This is the right outer wall of a bench chiller's cabinet; 1,500 a year. Sizes in mm from the bench under the middle of the front: x right, y back, z up.
- Outer face at x = 123; the chassis inside reaches x = 121.5.
- M4 screws hold it at x = 114: from the front onto the bulkhead's face (y = 32) at z = 58, 250, 345; from behind onto the rear panel's face (y = 590) at z = 58, 250, 440.
- A 7 mm grille pin passes the front at x = 114, z = 211.
- Base underside at z = 22. The cover's end flanges rest on this wall at z = 457.6; its skirt ends at z = 460.5.
- A snap-in handle needs an 83 × 28 opening at y = 513, z = 419, and catches 1.5 behind the outer face.
- Let out 140 m³/h of warm air between y = 220 and 580. No 12 mm finger may enter, nor coolant running down the wall.
- Stand out 10 at most.

The chassis leaves 1.5 mm behind the outer face, so I use 1.2 mm DC01 steel, punched, folded and powder coated. The handle's catches suit that too.

Flanges 16 mm wide at front and rear take the screws, so none shows on the side. They stand 558.8 mm apart over a 558 mm chassis; the 0.8 mm is for the paint on all the faces. Their upper ends stop at z = 457.6 to carry the cover. A 10 mm flange stiffens the top edge.

Plain slots would let a spill in. I form 54 louvres, three columns of 18, each 82 mm long and open only downwards by 2.8 mm. Together they open about 116 cm², so 140 m³/h leaves at 3.4 m/s, and no finger enters. They end below the handle and clear of the bends.

The model, in FreeCAD:

```python
"""Right side."""

import FreeCAD as App
import Part
from FreeCAD import Vector
import math

X, Y, Z = Vector(1, 0, 0), Vector(0, 1, 0), Vector(0, 0, 1)
W = 246
D = 592
FLOOR = 22
T = 1.2
CLEAR_M4 = 4.5
BULKHEAD_Y = 32
SEAM_Z = 460
CASE_Y = BULKHEAD_Y - T
FLANGE = 16
AIR_Z = 211
STUD_X = 114
GUIDE_D = 7
LOUVRE_L, LOUVRE_W, LOUVRE_H = 82, 11, 4  # hoods with flat slopes
LOUVRE_PITCH, LOUVRE_COUNT, LOUVRE_Y, LOUVRE_Z = (88, 16), (3, 18), 404, 228.5
HANDLE_Y = 513
HANDLE_Z = 419
HANDLE_HOLE = (83, 28)

SIDE_FRONT = [(CASE_Y, z) for z in (58, 250, 345)]
SIDE_REAR = [(D, z) for z in (58, 250, 440)]


def at(point, axis, across):
    return App.Placement(Vector(*point), App.Rotation(across, axis.cross(across), axis, "ZXY"))


def prism(points, direction):
    return Part.Face(Part.makePolygon(points + points[:1])).extrude(direction)


def holes(places, d, side):
    return [Part.makeCylinder(d / 2, 12, Vector(side * STUD_X, y - 6, z), Y) for y, z in places]


def tray(w, h, t=T, **flanges):
    """A sheet w x h outside, with flanges (height, length) folded up at the named sides."""
    r = 2 * t
    xs = (-w / 2 + r * ("left" in flanges), w / 2 - r * ("right" in flanges))
    ys = (-h / 2 + r * ("bottom" in flanges), h / 2 - r * ("top" in flanges))
    sides = {"right": (0, w), "top": (90, h), "left": (180, w), "bottom": (270, h)}
    sheet = Part.makeBox(xs[1] - xs[0], ys[1] - ys[0], t, Vector(xs[0], ys[0], 0))
    folds = []
    for side, (height, length) in flanges.items():
        angle, size = sides[side]
        edge, y = size / 2, -length / 2
        c = math.sqrt(0.5)
        a, b = Vector(edge - r, y, 0), Vector(edge, y, r)
        e, f = Vector(edge - t, y, r), Vector(edge - r, y, t)
        outer = Vector(edge - r + r * c, y, r - r * c)
        inner = Vector(edge - r + t * c, y, r - t * c)
        top_out, top_in = Vector(edge, y, height), Vector(edge - t, y, height)
        profile = Part.Wire([
            Part.Arc(a, outer, b).toShape(),
            Part.makeLine(b, top_out),
            Part.makeLine(top_out, top_in),
            Part.makeLine(top_in, e),
            Part.Arc(e, inner, f).toShape(),
            Part.makeLine(f, a),
        ])
        fold = Part.Face(profile).extrude(Y * length)
        fold.rotate(Vector(0, 0, 0), Z, angle)
        folds.append(fold)
    return sheet.fuse(folds).removeSplitter()


def side_blank(side):
    """A side panel before its louvres are formed; side is 1 on the right, -1 on the left."""
    length, height = D - CASE_Y, SEAM_Z - FLOOR
    upright = (FLANGE, height - 4 * T)
    panel = tray(length, height, left=upright, right=upright, top=(10, length - 32))
    place = at((side * W / 2, CASE_Y + length / 2, FLOOR + height / 2), X * -side, Y * -side)
    panel = panel.transformed(place.toMatrix())
    handle = Part.makeBox(2 * T, *HANDLE_HOLE, Vector(
        side * W / 2 - T, HANDLE_Y - HANDLE_HOLE[0] / 2, HANDLE_Z - HANDLE_HOLE[1] / 2))
    cuts = [handle]
    cuts += holes(SIDE_FRONT + SIDE_REAR, CLEAR_M4, side)
    cuts += holes([(CASE_Y, AIR_Z)], GUIDE_D + 1.5, side)
    return panel.cut(cuts)


side = 1

l, w, h = LOUVRE_L / 2, LOUVRE_W / 2, LOUVRE_H
hood = prism([Vector(-l, -w, 0), Vector(-l, w, 0), Vector(-l, -w, h)], X * (2 * l)).common(
    prism([Vector(-l, -w, 0), Vector(l, -w, 0), Vector(l - h, -w, h), Vector(h - l, -w, h)], Y * (2 * w)))


def hoods(x):
    shapes = []
    for i in range(LOUVRE_COUNT[0]):
        for j in range(LOUVRE_COUNT[1]):
            y = LOUVRE_Y + (i - (LOUVRE_COUNT[0] - 1) / 2) * LOUVRE_PITCH[0]
            z = LOUVRE_Z + (j - (LOUVRE_COUNT[1] - 1) / 2) * LOUVRE_PITCH[1]
            shapes.append(hood.transformed(at((side * x, y, z), X * side, Y * side).toMatrix()))
    return shapes


panel = side_blank(side)
panel = panel.fuse(hoods(W / 2)).removeSplitter()
panel = panel.cut(hoods(W / 2 - T)).removeSplitter()

result = panel
Part.show(result)
```
